This piston drives a sawing blade at 150 Hz over 8 mm and must switch its own air. Heights in mm from the floor of the cylinder's large bore.

- Bronze cylinder: 18 bore, top wall at 16. Below the floor is an 8 bore with a 6 bar supply groove from -11.5 to -6.5.
- Exhausts: two low ones begin at 3.5, two high ones end at 11.1.
- Top wall: central chamber, 8 diameter, 10.5 deep.
- Floor and top wall are each dished, 11 diameter and 0.3 deep, so that air reaches a piston resting there. The 8 bore and the chamber open into the dishes with 0.3 chamfers, which clear the piston's root fillets.
- Changeover 3.3 above the lowest position: above it the top is fed and the underside exhausts; below it the reverse.
- Trapped air, not the walls, should turn the piston at both ends.
- Rod: 5 diameter, M3 tapped, meets the piston at -24.5 in the lowest position. Rod, holder and blade weigh 26 g.
- Oiled air; rubber seals would not last. 400 a year.

With no seals, the fit is everything: 420 steel, hardened and ground in one holding, with 0.02 mm of play at the 17.98 mm head and 7.98 mm stem.

The head is 16 − 8 = 8 mm long. The changeover sets the stem. A 1.25 mm cross hole has its top edge 11.5 + 3.3 = 14.8 below the head and feeds the top through the hollow stem. A recess starts 6.5 + 3.3 = 9.8 below the head and feeds the underside.

For the cushions, a 7.95 mm band, 1.9 long, closes the small bore near the bottom, and a 7.9 mm boss enters the top chamber.

The 5 mm hollow also saves 4 g, and leaves 1 mm of wall at the recess. At 6 bar the piston pushes 153 N down and 122 N up. An M3 stud, with a centre hole for grinding, joins the rod.

The model, in CadQuery:

```python
"""Piston, from the stem's lower end, which lies at -24.5 in the brief's heights when the piston is lowest.

FLOOR_Z, SUPPLY_Z, SUPPLY_GROOVE and PISTON_LOW count from the face that the cylinder stands on, 23 below the floor of its large bore.
"""

from math import cos, radians, tan
import cadquery as cq

M3_D = 3
DRILL_POINT = 0.5 / tan(radians(59))  # length of a drill's point, in diameters
EDGE = 0.3
PISTON_PLAY = 0.02
STUD_L, STUD_RELIEF_D, STUD_RELIEF_W = 6, 2.3, 1.1
CENTRE_D = 1.5  # 60 degree centre hole in the stud
CENTRE_L = CENTRE_D * cos(radians(30))
BORE_D = 18
VALVE_D = 8
FLOOR_Z = 23
HEAD_T = 8
HEAD_EDGE = 0.2
CHANGEOVER = 3.3  # above the bottom of the stroke
SUPPLY_Z = 14
SUPPLY_W = 5
SUPPLY_GROOVE = (SUPPLY_Z - SUPPLY_W / 2, SUPPLY_Z + SUPPLY_W / 2)
HEAD_D, HEAD_Z, ROOT_R, PISTON_BORE, PISTON_FLOOR = BORE_D - PISTON_PLAY, 24.5, 0.5, 5, 7.5
LOWER_CUSHION_D, LOWER_CUSHION_L = VALVE_D - 0.05, 1.9
CHAMBER_D = 8
UPPER_CUSHION_D, UPPER_CUSHION_L = CHAMBER_D - 0.1, 2.5
CROWN_Z = HEAD_Z + HEAD_T
PISTON_L = CROWN_Z + UPPER_CUSHION_L
PISTON_LOW = FLOOR_Z - HEAD_Z  # height of the stem's end in the cylinder at the bottom of the stroke
STEM_D = VALVE_D - PISTON_PLAY
JET_D = 1.25  # the cross hole meters the air for the space above the head; the recess feeds the one below
CROSS_HOLE_Z = SUPPLY_GROOVE[0] - CHANGEOVER - PISTON_LOW - JET_D / 2
RECESS_D = 7
RECESS_Z0, RECESS_Z1 = SUPPLY_GROOVE[1] - CHANGEOVER - PISTON_LOW, HEAD_Z - LOWER_CUSHION_L

# The turned contour's points (diameter, z)
PISTON_OUTSIDE = [
    (M3_D - 2 * EDGE, -STUD_L), (M3_D, EDGE - STUD_L),
    (M3_D, -STUD_RELIEF_W), (STUD_RELIEF_D, -STUD_RELIEF_W), (STUD_RELIEF_D, 0),
    (STEM_D - 2 * EDGE, 0), (STEM_D, EDGE),
    (STEM_D, RECESS_Z0), (RECESS_D, RECESS_Z0), (RECESS_D, RECESS_Z1),
    (LOWER_CUSHION_D, RECESS_Z1), (LOWER_CUSHION_D, HEAD_Z),
    (HEAD_D - 2 * HEAD_EDGE, HEAD_Z), (HEAD_D, HEAD_Z + HEAD_EDGE),
    (HEAD_D, CROWN_Z - HEAD_EDGE), (HEAD_D - 2 * HEAD_EDGE, CROWN_Z),
    (UPPER_CUSHION_D, CROWN_Z), (UPPER_CUSHION_D, PISTON_L - HEAD_EDGE), (UPPER_CUSHION_D - 2 * HEAD_EDGE, PISTON_L)]
PISTON_INSIDE = [
    (PISTON_BORE, PISTON_L), (PISTON_BORE, PISTON_FLOOR), (0, PISTON_FLOOR - DRILL_POINT * PISTON_BORE),
    (0, CENTRE_L - STUD_L), (CENTRE_D, -STUD_L)]

piston = (
    cq.Workplane("XZ")
    .polyline([(d / 2, z) for d, z in PISTON_OUTSIDE + PISTON_INSIDE])
    .close()
    .revolve(360, (0, 0), (0, 1))
)

# Roots of the two cushions, where they meet the head
piston = piston.edges(
    cq.selectors.BoxSelector(
        (-VALVE_D, -VALVE_D, HEAD_Z - 0.1), (VALVE_D, VALVE_D, CROWN_Z + 0.1), boundingbox=True
    )
).fillet(ROOT_R)

cross_hole = cq.Workplane("XZ", origin=(0, 0, CROSS_HOLE_Z)).circle(JET_D / 2).extrude(VALVE_D, both=True)

result = piston.cut(cross_hole)
```
